Forty loose pins form the fixed teeth of a robot joint reducer, each lying in a half-round groove of 5.003 mm diameter on a 120 mm circle, where it must be free to spin as lobed discs roll past. Taken from one end of the groove, 20.4 mm of length is free between two bearing rings, and the two discs fill 0.1 to 10.1 and 10.3 to 20.3 mm; contact pressure is estimated at up to 4,060 MPa at an emergency stop. Pins slide in endwise at assembly and must also trim out play of a few microns between individual housings and discs, so 480,000 are needed a year.

At this pressure the pin has to be bearing steel hardened right through, so it is 100Cr6. At 480,000 a year it is cropped from wire and squared up in a header, with no turning. Hardening follows, then grinding of both ends and centreless grinding of the diameter.

It is a plain cylinder, 5 mm by 20 mm. The length leaves 0.4 mm between the rings, so the pin can't be clamped and stop spinning. Edges are chamfered 0.3 mm to enter the groove.

The diameter is ground in five classes from 4.998 to 5.002 mm. The assembler picks the class that takes up the play measured in a given housing. Even the largest keeps 0.001 mm of freedom in its groove.

The model, in CadQuery:

```python
"""Ring pin."""

import cadquery as cq

PIN_D = 5
PIN_L = 20
PIN_EDGE = 0.3

result = (
    cq.Workplane("XY")
    .circle(PIN_D / 2)
    .extrude(PIN_L)
    .edges("%CIRCLE")
    .chamfer(PIN_EDGE)
)
```
